Just ahead of a robot's elbow axis, a gearbox needs a rear wall that carries three servo motors. Origin: the forearm's axis, x to the robot's left, y up.

- Gearbox rim: 220 mm wide, y -267 to 196; M8 threads at x ±92, y -249, -160, -68, 75 and 180; 8 mm dowels at x -92, y 135 and -225.
- Motors on the rear face at y 108, 0 and -201.5: flange 100 square, spigot 95 × 4, four M8 on 115. A 2 mm O-ring lies under each spigot and is squeezed to 1.6. Shafts point forward; two motors go in with hubs of up to 30 mm already fitted.
- Gear shaft at y -109.5: its rear bearing, 35 × 11.75, opens to the front and carries 3.5 kN.
- Oil inside must not reach the motors' screws.
- Mass counts, as the arm carries it.
- 300 a year.

The motors' gear centres depend on this wall, so the motor spigots and the bearing seat are cut in one piece. A casting would gain little on a flat shape: it is laser-cut from 6061-T6 plate, then milled on both sides. Aluminium keeps the mass down.

It is 20 mm thick. The bearing seat, 11.75 mm deep with a relief 2 mm deeper, leaves 6.25 mm of floor behind it. The M8 threads for the motors are 13 mm deep and blind, so no oil gets out along the screws.

Each motor has a 95 mm seat, 5.6 mm deep: 4 for the spigot and 1.6 for the squeezed O-ring. A 36 mm opening lets a 30 mm hub through. Ten screws clamp the rim and two dowels place the plate. The outline is 218 mm wide, 1 mm inside the gearbox's edge on each side.

CAD program (CadQuery, mm):

```python
"""Motor plate. z points forward from the elbow's axis: the motors' face lies at z = 34, the gearbox's rim at z = 54."""

import cadquery as cq


def centres(a, b):
    return a[0] * (a[1] + b[1]) / 2


LEAD_IN = 0.8
THREAD_PITCH = 1.25
TAP_DRILL = 6.8
CLEARANCE = 9
MOTOR_CIRCLE, MOTOR_SCREW, MOTOR_SPIGOT = 115, 8, 95
SPIGOT_L = 4
SQUEEZED = 1.6
BEARING_OD, BEARING_WIDTH = 35, 11.75  # 30202

# Gears: module, teeth
ROLL_GEAR = (1.5, 128)
ROLL_WHEEL = (1, 169)
ROLL_SHAFT = (1.5, 18)
ROLL_PINION = (1, 15)
BEND_MOTOR_GEAR = (1.5, 58)
BEND_TUBE_GEAR = (1.5, 86)

MOTOR_PLATE_Z = 34
BOX_RIM = 54
ROLL_SHAFT_AT = (0, -centres(ROLL_GEAR, ROLL_SHAFT))
ROLL_MOTOR_AT = (0, ROLL_SHAFT_AT[1] - centres(ROLL_WHEEL, ROLL_PINION))
BEND_MOTOR_AT = (0, centres(BEND_MOTOR_GEAR, BEND_TUBE_GEAR))
BOX_W, BOX_TOP, BOX_BOTTOM = 220, 196, -267
BOX_SCREWS = [(x, y) for x in (-92, 92) for y in (-249, -160, -68, 75, 180)]
BOX_DOWELS = [(-92, 135), (-92, -225)]
WRIST_MOTORS = [ROLL_MOTOR_AT, BEND_MOTOR_AT, (0, 0)]

motor_face = cq.Workplane("XY", origin=(0, 0, MOTOR_PLATE_Z))
rim = cq.Workplane("XY", origin=(0, 0, BOX_RIM))


def tapped_hole(d, depth):
    """The metal that a blind thread takes away, upwards from z = 0."""
    drilled = depth + 2.5 * THREAD_PITCH
    return (
        cq.Workplane("XZ")
        .polyline([
            (0, 0),
            (d / 2, 0),
            (d / 2, depth),
            (TAP_DRILL / 2, depth),
            (TAP_DRILL / 2, drilled),
            (0, drilled + 0.3 * TAP_DRILL),
        ])
        .close()
        .revolve(360, (0, 0, 0), (0, 1, 0))
        .val()
    )


plate = (
    cq.Workplane("XY", origin=(0, (BOX_TOP + BOX_BOTTOM) / 2, MOTOR_PLATE_Z))
    .box(BOX_W - 2, BOX_TOP - BOX_BOTTOM, BOX_RIM - MOTOR_PLATE_Z, centered=(True, True, False))
    .edges("|Z")
    .fillet(14)
)

# Pilot, shaft opening and blind threads for a motor's flange.
plate = (
    plate.copyWorkplane(motor_face)
    .pushPoints(WRIST_MOTORS)
    .circle(MOTOR_SPIGOT / 2)
    .cutBlind(SPIGOT_L + SQUEEZED)
    .faces("<Z")
    .edges(cq.selectors.RadiusNthSelector(-1))
    .chamfer(LEAD_IN)
)
plate = plate.copyWorkplane(rim).pushPoints(WRIST_MOTORS).hole(36)

thread = tapped_hole(MOTOR_SCREW, 13)
for x, y in WRIST_MOTORS:
    plate = plate.cut(
        cq.Workplane("XY", origin=(x, y, MOTOR_PLATE_Z))
        .polarArray(MOTOR_CIRCLE / 2, 45, 360, 4, rotate=False)
        .eachpoint(lambda loc: thread.moved(loc), useLocalCoordinates=True)
    )

plate = plate.copyWorkplane(rim).pushPoints(BOX_SCREWS).hole(CLEARANCE)
plate = plate.copyWorkplane(rim).pushPoints(BOX_DOWELS).hole(8)

# A blind seat for a taper roller bearing, relieved under its cone.
plate = (
    plate.copyWorkplane(rim)
    .pushPoints([ROLL_SHAFT_AT])
    .hole(BEARING_OD, BEARING_WIDTH)
    .faces(">Z")
    .edges(cq.selectors.NearestToPointSelector((*ROLL_SHAFT_AT, BOX_RIM)))
    .chamfer(LEAD_IN)
)
plate = plate.copyWorkplane(rim).pushPoints([ROLL_SHAFT_AT]).hole(BEARING_OD - 7, BEARING_WIDTH + 2)

result = plate
```
